- Shuts the cleaning window under the discharge passage of a dry vacuum pump.
- The window is 34 x 52 mm and opens downward in a flat machined seat of 96 x 96 mm. Its middle is the datum.
- The seat has four M8 threads, 17 mm deep, at 36 mm each way from the middle.
- The seal is a perfluoroelastomer O-ring, 70 mm bore and 4 mm cord. The seat has no groove for it.
- Solvent and water vapour at up to 180 °C pass above. Condensate collects here, as this is the passage's lowest place.
- Pressure difference: 1 bar at most.
- The joint is opened for cleaning and must seal again each time.
- 50 pieces a year.

Hot solvent condensate stands on this plate, which rules out plain steel. I use stainless 316, milled from flat bar.

The seat is plain, so the O-ring's groove goes into the blank. It is 5.2 mm wide and 3.1 mm deep, which squeezes the 4 mm cord by 0.9 mm, or 22%. The blank then lies metal to metal on its seat. The squeeze comes out the same after every cleaning, however hard the screws are pulled.

The groove's inner edge has a radius of 34.4 mm and clears the window's corners, which lie within 31 mm of the middle. Its outer edge, at 39.6 mm, stays inside the screw holes, so no screw needs sealing.

The load is small: 0.1 MPa on a 79 mm circle is 0.5 kN, shared by four M8 screws. The plate is 20 mm thick. Its holes are countersunk from below, and the lower rim has a 1.5 mm chamfer. Joint face and groove are milled first, and the outside is painted.

The part in CadQuery (millimetres):

```python
"""Discharge blank. It shuts in the hot process gas, so an O-ring seals it.

The origin is the middle of the seat; the joint face is z = 0, and +z points down, away from the pump.
"""

import cadquery as cq

CLEAR = {8: 9}
SUNK_HEAD = {8: (17.92, 5)}  # head, key
CORD, GROOVE_W, GROOVE_DEEP = 4, 5.2, 3.1  # face O-rings, squeezed 22%
LENGTH, WIDTH, THICK = 96, 96, 20
CORNER = 6
COVER_RIM, COVER_EDGE = 24, 1.5
BLANK_RING = 70

plate = (
    cq.Workplane("XY")
    .rect(LENGTH, WIDTH)
    .extrude(THICK)
    .edges("|Z")
    .fillet(CORNER)
    .faces(">Z")
    .chamfer(COVER_EDGE)
)

plate = (
    plate.faces(">Z")
    .workplane()
    .rect(LENGTH - COVER_RIM, WIDTH - COVER_RIM, forConstruction=True)
    .vertices()
    .cskHole(CLEAR[8], SUNK_HEAD[8][0], 90)
)

# The groove for a round O-ring of this bore.
ring_groove = (
    cq.Workplane("XY")
    .circle((BLANK_RING + CORD + GROOVE_W) / 2)
    .circle((BLANK_RING + CORD - GROOVE_W) / 2)
    .extrude(GROOVE_DEEP)
)

result = plate.cut(ring_groove)
```
